The scale plate of a timer has open windows with moving figures and lamps behind them. They need closing against dust and a 1 mm wire, and must stay readable.

Positions in mm from the dial axis, heights from the plate's face:
- Plate 46.6 x 45, in a frame recess 46.8 x 45.2 whose rim stands 0.1 above the plate.
- A collar of diameter 8.4 stands up round the axis.
- Screwdriver heads of diameter 4.2 turn at (-17.2,-17.2), (17.2,-17.2) and (17,16.2), in 4.5 holes.
- A stop post stands at the bottom, radius 17.9 to 19.15, 12 degrees wide.
- Dial lugs sweep past at height 0.4.
- Windows lie elsewhere over the whole plate, up to 5 x 3.6.
- Indoor cabinet, -10 to +55 C.
- 100,000 a year, at the lowest cost.

One clear sheet over everything costs less than a pane for each window and leaves no joints between them. It is self-adhesive PET, 0.1 mm thick, so it lies flush with the recess rim and 0.3 mm under the dial's lugs. The adhesive is left off at the windows to keep them clear.

The outline follows the plate, 0.3 mm inside its edge: 46 x 44.4 mm. Only what stands up through the film gets a hole: 9.2 mm round the collar, 4.9 mm at each screwdriver head, and a 6 x 3 mm round-ended slot for the stop post. The collar has 0.4 mm of room all round and the post at least 0.3 mm. A matched punch and die cuts the outline and holes, and a jig lays the film on.

A film as large as the plate, with the plate's 4.5 mm holes, would be too tight for a cheaper steel-rule die: it would have 0.1 mm a side in the recess and 0.15 mm round each head, and such a die holds only about ±0.25 mm. The film could ride up on the rim or stick to a head. The smaller outline and larger holes give 0.4 mm of room at the edge and 0.35 mm at the heads.

That leaves 0.35 mm of film between the upper head's hole and the window above it. After a steel-rule die's 0.25 mm, only 0.1 mm would remain for the hand, and a film laid further off could open that window to dust. So the film gets a matched punch and die, which holds about ±0.1 mm, and a jig that lays it on within 0.2 mm: together 0.3 mm, inside the 0.35 mm. The dearer tool is spread over 100,000 films a year.

CAD program (build123d, mm):

```python
"""Face film."""

from build123d import *

FILM_W = 46  # 0.4 a side inside the frame's recess
FILM_H = 44.4
HEAD_HOLE = 4.9  # 0.35 round each head, and as much film up to the window above the upper one
FILM_T, FILM_HOLE_AT, FILM_HOLE = 0.1, (0, -18), (6, 3)  # clear and self-adhesive, it glazes the windows
SCALE_AT, UNIT_AT, MODE_AT = Vector(-17.2, -17.2), Vector(17.2, -17.2), Vector(17, 16.2)
HUB_R = 4.6

with BuildPart() as film:
    with BuildSketch():
        Rectangle(FILM_W, FILM_H)
        Circle(HUB_R, mode=Mode.SUBTRACT)
        with Locations(SCALE_AT, UNIT_AT, MODE_AT):
            Circle(HEAD_HOLE / 2, mode=Mode.SUBTRACT)
        with Locations(FILM_HOLE_AT):
            SlotOverall(*FILM_HOLE, mode=Mode.SUBTRACT)
    extrude(amount=FILM_T)

result = film.part
```
